We need a cross-member to hold up one edge of the worktop on a floor-standing laboratory machine. It spans between two steel beams, 50 mm high, whose facing sides are 743 mm apart, with its top flush with theirs.

Two round posts, 16 mm across and 12 mm high, will stand on its top, 225 mm either side of mid-length. They are tapped M5 right through, and the worktop's screws come out 5 mm below the posts. The worktop also rests on pads 45 mm either side of mid-length.

Count on a person leaning with 1,000 N at the middle; the worktop should not visibly give. The place is indoors and dry. One per machine, 30 machines a year.

A 743 mm span with 1,000 N at its middle is a light job for square tube. I take mild steel, 40 x 40 x 2.5 mm, sawn to length.

- Stress: 1,000 × 743/4 ÷ 4,232 mm³ (allowing for the tube's rounded corners) = 44 MPa.
- Sag: 1,000 × 743³/(48 × 210,000 × 84,649) = 0.5 mm, which nobody will notice.

With the tops flush, a 40 mm tube leaves 10 mm of the beams' sides free below it, where the lower weld can lie.

The worktop's screws end 5 mm below the posts, and the tube's wall is only 2.5 mm thick. Without holes they would strike it before they clamped the board. So the top wall has a 5.5 mm hole under each post, 225 mm from the middle; the bottom wall stays whole. The tube is powder-coated once it is welded into its frame.

The part in OpenSCAD (millimetres):

```openscad
// Worktop bearer.

$fn = 96;

BOTH = [-1, 1];
SHEET = 1.5;
HALF_X = 413;
TUBE_W = 40;
BEAM_WALL = 2.5;
BEAM_X = HALF_X - SHEET - TUBE_W / 2;
INNER_X = BEAM_X - TUBE_W / 2;
TOP_SCREW_X = 225;
CLEAR_5 = 5.5;
eps = 0.01;

module rounded_rectangle(w, h, r) {
    offset(r = r)
        square([w - 2 * r, h - 2 * r], center = true);
}

// Hollow section from the XY plane upward.
module box_tube(w, h, wall, length) {
    linear_extrude(length)
        difference() {
            rounded_rectangle(w, h, wall + 1);
            rounded_rectangle(w - 2 * wall, h - 2 * wall, 1);
        }
}

difference() {
    translate([-INNER_X, 0, 0])
        rotate([90, 0, 90])
            box_tube(TUBE_W, TUBE_W, BEAM_WALL, 2 * INNER_X);

    for (i = BOTH)
        translate([i * TOP_SCREW_X, 0, TUBE_W / 2 - BEAM_WALL - eps])
            cylinder(d = CLEAR_5, h = BEAM_WALL + 2 * eps);
}
```
